Seal the joint between a motor's cast encoder base and the housing that covers the encoder. The motor is rated IP54 and may meet oil mist; the joint gets to about 100 °C.

With the shaft axis as centre, the base's face is 97 mm square, its corners cut to a 121 mm circle. A rim 90.5 mm across rises from it and centres the housing, whose foot is 97.5 mm square. Four M4 screws on an 80 mm square pull the two together until 0.8 mm is left between the faces. The seal may stand out of the joint by up to 2 mm.

Quantity: 3,000 a year.

The land between rim and outer edge is only about 3 mm at the middle of each side. A cord in a groove would eat all of it, so I take a flat gasket that uses the full width.

It is 1 mm NBR sheet, cut on a steel-rule die. Closed to 0.8 mm it is squeezed by 20%. NBR stands the oil mist; 100 °C is near its limit, so the gasket is renewed whenever the housing comes off.

The opening is 91 mm, which slips over the 90.5 mm rim, and the rim then holds the gasket in place during assembly. The outside is 98 mm square with corners on a 124 mm circle, a little beyond the base's face, so the joint is filled to its edge. That leaves the rubber 3.5 mm wide at the middle of each side, where the sealed ring is narrowest: about 3 mm of it is squeezed between the faces, and the outer 0.5 mm stands out. The screws pass through 4.5 mm holes in the corners, outside the sealed ring, with 3.2 mm of rubber between each hole and the cut corner.

The model, in CadQuery:

```python
"""Encoder gasket."""

import cadquery as cq

CLEAR = {3: 3.4, 4: 4.5, 5: 5.5, 12: 13}
GASKET_T = 1
BASE = 98
CORNER_PITCH, GASKET_D, GASKET_BORE = 80, 124, 91


def square_of(pitch):
    return [(x * pitch / 2, y * pitch / 2) for x, y in ((1, 1), (-1, 1), (-1, -1), (1, -1))]


CORNERS = square_of(CORNER_PITCH)


def clipped_square(side, diameter, thickness):
    disc = cq.Workplane("XY").circle(diameter / 2).extrude(thickness)
    return cq.Workplane("XY").rect(side, side).extrude(thickness).intersect(disc)


gasket = (
    clipped_square(BASE, GASKET_D, GASKET_T)
    .faces(">Z")
    .workplane(origin=(0, 0, 0))
    .hole(GASKET_BORE)
    .pushPoints(CORNERS)
    .hole(CLEAR[4])
)

result = gasket
```
